- Roof of a benchtop oven's cabinet; 500 are needed a year.
- In mm: x from the left side, y back from the control column's face, depth down from the roof's upper face.
- It fits within 1.2 mm walls whose outsides lie at x 0 and 840, y 490, and in front y −102, stepping to y 0 at x 674.
- Rear opening, x 22 to 652: the cover's upper edge is at depth 8.
- Right opening, y 27 to 463; down to depth 20.2 its posts are notched, which widens it to y 24.6 to 465.4 for the roof's folded edge. The service panel's upper edge is at depth 22.5. Its two latch bolts, at y 138 and 352 and x 834.5 to 838.7, rise to depth 14 and draw back 7.
- The door's hinge bar ends under the roof at x 1.2 to 11.2, y −99 to −51. It brings up to 183 N sideways and 6.2 N·m about a vertical axis.
- Touchable surfaces: 70 °C at most.

The hinge bar pushes sideways and twists about a vertical axis. Both loads lie in the plane of the roof, where even thin sheet is stiff, so 1.2 mm steel DC01 is enough. It is laser-cut, folded, and powder-coated with the welded cabinet.

The flat part fits inside the walls, and its outer corners are rounded to R2 to clear their bends.

Along the right opening the edge turns down 20 mm. The latch bolts rise to 14 mm below the roof, so they catch behind this lintel by 6 mm; drawn back 7 mm, they clear it by 1 mm. The lintel has no inward return, because that would lie in the bolts' way.

Along the rear opening the edge turns down 7 mm. It closes the strip above the cover, leaves a 1 mm gap so that the cover lifts off freely, and keeps the long edge straight.

CAD program (build123d, mm):

```python
"""Top."""

from build123d import *

CAB_W = 840
OVEN_W = 674
FRONT_Y, BACK_Y = -102, 490
SKIN = 1.2
SEAM = 0.2
POST_W = 27
SILL_H = 20
BACK_LIP = 22
TOP_BAND = 7
Z = Vector(0, 0, 1)


def outline(*corners):
    """A face through corners (x, y) or (x, y, radius)."""
    with BuildSketch() as shape:
        Polygon(*[c[:2] for c in corners], align=None)
        for x, y, radius in (c for c in corners if len(c) > 2):
            fillet(shape.vertices().sort_by_distance((x, y, 0))[0], radius)
    return shape.sketch


def folded(thickness, *points):
    """Section of bent sheet. The points follow one face; the metal lies to their left."""
    points = [Vector(p) for p in points]
    lefts = [Z.cross((b - a).normalized()) for a, b in zip(points, points[1:])]
    near, far = [], []
    for point, before, after in zip(points, [lefts[0], *lefts], [*lefts, lefts[-1]]):
        other = point + (before + after) * (thickness / (1 + before.dot(after)))
        turn = before.cross(after).Z
        radii = ((), ()) if abs(turn) < 1e-6 else ((2 * thickness,), (thickness,))[:: 1 if turn > 0 else -1]
        near.append((point.X, point.Y, *radii[0]))
        far.append((other.X, other.Y, *radii[1]))
    return outline(*near, *far[::-1])


def run(start, end, section):
    """Extrudes a section along a level edge; the section's x points to the left of the edge, its y up."""
    way = Vector(end) - Vector(start)
    extrude(Plane(start, x_dir=Z.cross(way), z_dir=way) * section, amount=way.length, dir=way.normalized())


def block(xs, ys, zs, mode=Mode.ADD):
    """A box between two values on each axis."""
    with Locations(tuple(sum(span) / 2 for span in (xs, ys, zs))):
        Box(*[abs(b - a) for a, b in (xs, ys, zs)], mode=mode)


def deck(thickness, band):
    """The upturned roof with its rear flange: it lies inside the walls, with room for the bends at the right side and the back. Returns the ends of the lintel's edge."""
    left, step, right, front, back = SKIN, OVEN_W - SKIN, CAB_W - SKIN, FRONT_Y + SKIN, BACK_Y - SKIN
    plan = outline((left, front, 2), (step, front, 2), (step, SKIN), (right, SKIN, 2), (right, back, 2), (left, back, 2))
    extrude(plan, amount=thickness)
    bend, post = 2 * thickness, POST_W - 2 * SKIN + SEAM
    block((CAB_W - bend - 1, CAB_W), (post - thickness, BACK_Y - post + thickness), (0, thickness), Mode.SUBTRACT)
    block((BACK_LIP + SEAM - thickness, OVEN_W - BACK_LIP - SEAM + thickness), (BACK_Y - bend - 1, BACK_Y), (0, thickness), Mode.SUBTRACT)
    run((OVEN_W - BACK_LIP - SEAM, BACK_Y), (BACK_LIP + SEAM, BACK_Y), folded(thickness, (0, band), (0, 0), (bend + 1, 0)))
    return (CAB_W, post), (CAB_W, BACK_Y - post)


with BuildPart() as upturned:
    run(*deck(SKIN, TOP_BAND), folded(SKIN, (0, SILL_H), (0, 0), (2 * SKIN + 1, 0)))  # lintel
with BuildPart() as part:
    add(upturned.part.mirror(Plane.XY))

result = part.part
```
